Needed at 100,000 a year, this piece closes the rear of a toy drone's hand-tilted camera. It meets the front half on the vertical plane through the tilt axis, and from the axis's middle that half is a drum of radius 9.2 and length 25.6, with half of a Ø5 trunnion, 3 long, at each end and Ø1.5 sockets, 3 deep, at (10.8, -4.6) and (-10.8, 4.6). The trunnions turn in Ø5.2 holes in cheeks 26 apart, and the drone's belly is 9.5 behind the axis. Two Ø0.8 leads, side by side, come from the camera module in front and pass a fixed point 6 behind and 7 above the axis while the case tilts from level to straight down.

The leads stay where they are while the case turns round them through 90°, so the rear wall needs a slot and not a hole. It is 2.6 wide, for two leads that take up 1.7, and spans 7.4 mm above and below the axis. In the case's own frame the leads move from 7 above to 6 below, so the slot reaches past both, though only just at the upper end.

The rest completes the front half: a half drum with 1.1 mm walls and the other halves of both trunnions. Two Ø1.4 pegs enter the front's sockets and keep the trunnion halves in line while the cement sets. Their ends are chamfered, so they find the holes. It is moulded in ABS and parted on the tilt axis, and the slot opens in the same direction, so two mould halves suffice.

The part in FreeCAD (millimetres):

```python
"""Camera back. The origin is the middle of the tilt axis; with the camera level, x runs along that axis to the drone's left, y up and z forward."""

import math
import FreeCAD as App
import Part
from FreeCAD import Vector

DRAFT = 0.7  # degrees, on the drum's ends and the bosses
LEAD_IN = 0.3
BARREL_R, BARREL_L = 9.2, 25.6
TRUNNION_D = 5
TRUNNION_L = 3
CASE = 1.1
CASE_PEGS = ((10.8, -4.6), (-10.8, 4.6))
SLOPE = math.tan(math.radians(DRAFT))


def boss(d, root, tip, x, y):
    """A drafted boss or cored hole, of diameter d at its tip."""
    radii = (d / 2 + abs(tip - root) * SLOPE, d / 2)
    if tip < root:
        radii = radii[::-1]
    return Part.makeCone(*radii, abs(tip - root), Vector(x, y, min(root, tip)))


def pin(d, z0, z1, x, y):
    """A straight pin or seat."""
    return Part.makeCylinder(d / 2, abs(z1 - z0), Vector(x, y, min(z0, z1)))


def barrel_half(way, inset=0):
    drum = Part.makeCylinder(BARREL_R - inset, 2 * BARREL_L, Vector(-BARREL_L, 0, 0), Vector(1, 0, 0))
    depth = BARREL_R + 1
    x0 = BARREL_L / 2 - inset
    x1 = x0 - depth * SLOPE
    y = -2 * BARREL_R
    profile = Part.makePolygon([
        Vector(-x0, y, 0),
        Vector(x0, y, 0),
        Vector(x1, y, way * depth),
        Vector(-x1, y, way * depth),
        Vector(-x0, y, 0),
    ])
    return drum.common(Part.Face(profile).extrude(Vector(0, 4 * BARREL_R, 0)))


def trunnions(way):
    length = BARREL_L / 2 + TRUNNION_L
    rod = Part.makeCylinder(TRUNNION_D / 2, 2 * length, Vector(-length, 0, 0), Vector(1, 0, 0))
    rod = rod.makeChamfer(LEAD_IN, [e for e in rod.Edges if isinstance(e.Curve, Part.Circle)])
    half = Part.makeBox(2 * length + 2, 2 * TRUNNION_D, TRUNNION_D,
                        Vector(-length - 1, -TRUNNION_D, 0 if way > 0 else -TRUNNION_D))
    return rod.common(half)


def case_bosses(way):
    bosses = [boss(3.4, way * BARREL_R, 0, x, y) for x, y in CASE_PEGS]
    limit = barrel_half(way, CASE / 2)
    return [b.common(limit) for b in bosses]


def make_camera_back():
    case = barrel_half(-1).fuse(trunnions(-1)).removeSplitter()
    case = case.cut(barrel_half(-1, CASE))
    case = case.multiFuse(case_bosses(-1)).removeSplitter()
    case = case.multiFuse([pin(1.4, 0, 2.6, x, y) for x, y in CASE_PEGS]).removeSplitter()
    case = case.makeChamfer(0.2, [e for e in case.Edges if e.CenterOfMass.z > 2.6 - 0.01])
    slot = Part.makeBox(2.6, 14.8, BARREL_R, Vector(-1.3, -7.4, -BARREL_R - 1))
    return case.cut(slot)  # the cable stays put while this slot passes it


result = make_camera_back()
Part.show(result)
```
